Each row of three compartments needs a flat front face for lot labels on 12 mm tape. The face hangs from the front edge of the panel above, in a groove 1 mm deep and 4.7 mm wide that is open to the front, and it must end flush with that panel's front. Measured from the row's centreline, the side walls' bonding faces are at ±199.05 mm. Two dividers 4.5 mm thick stand at ±67 mm, their front edges 4.2 mm behind the front plane. The compartments are 129.5 mm high, and boats 108 mm high must slide in below. The piece should also help the panel's front edge carry 20 N per compartment, and in the top row the 230 N of a second, full unit stacked on the top panel. It must drain charge and stand isopropyl alcohol. The yearly need is 600.

The height lies between the tape and the boat. I choose 15.5 mm: 12 mm tape fits with room to spare, and since 1 mm sits in the groove, 14.5 mm hangs down and leaves a 115 mm entry for the 108 mm boats.

It is clear PVC sheet, 4.5 mm thick, with dissipative faces. Set on edge under the panel, it forms an L section with it and stiffens the free front edge. A bent lip on the panel would do the same, but the sheet's hard coating cracks when bent.

The length is 398.1 mm, from one side wall's bonding face to the other. On the rear face, two lands 4.9 mm wide and 0.3 mm deep take the dividers' front edges. They remove the coating, which cement doesn't bond to, and leave the 4.2 mm the dividers need.

Without lacquer, the strip wouldn't drain its charge: the routed edges are bare PVC, the lands split the rear coating into three fields, and the cement in the seams insulates. Once the strip is cemented in, its whole 4.5 mm wide lower edge therefore gets dissipative lacquer that laps onto both faces, and so do the front seams, across to the lacquered front edges of the panel and side walls. I choose a lacquer that stands isopropyl alcohol and has at most 1e8 ohm a square, like the sheet's faces. From the top of a rear field, charge then goes 14.5 mm down, 4.5 mm across and 15.5 mm up the front, over a width of 129 mm. That is 34.5 / 129 = 0.27 square, or at most 2.7e7 ohm to the panel's edge. With the 2e8 ohm or so through which the case drains its farthest floor, it makes about 2.3e8 ohm, against a limit of 1e9.

The strip is routed flat in one set-up. It is too narrow for a vacuum table to grip, so it is held on tape.

The part in CadQuery (millimetres):

```python
"""Label strip, rear face up at z = 0; the front face is at z = -4.5."""

import cadquery as cq

COLUMNS = 3
CUBBY = 129.5  # inside width and height; the label strip lowers the entry to 115
SHEET = 4.5  # bought within 0.2
LABEL_EDGE = 19  # 3/4 in: a label strip with the panel edge above it
DADO_DEPTH = 1
LAND_DEPTH = 0.3
PLAY = 0.2  # at each flank; the cement fills it flush
PITCH = CUBBY + SHEET
WIDTH = COLUMNS * PITCH + SHEET
DADO = SHEET + 2 * PLAY
SEAT = SHEET - DADO_DEPTH  # sheet left under a dado
LAND_SEAT = SHEET - LAND_DEPTH  # and under a land
LAND_SPAN = WIDTH - 2 * LAND_SEAT  # between the side walls' bonding faces
STRIP_HEIGHT = LABEL_EDGE - SEAT

# Once cemented in, the lower edge and the front seams get dissipative lacquer.
strip = (
    cq.Workplane("XY")
    .rect(LAND_SPAN, STRIP_HEIGHT)
    .extrude(-SHEET)
    # lands for the dividers' front edges
    .faces(">Z")
    .workplane(origin=(0, 0, 0))
    .rarray(PITCH, 1, COLUMNS - 1, 1)
    .rect(DADO, STRIP_HEIGHT)
    .cutBlind(-LAND_DEPTH)
)

result = strip
```
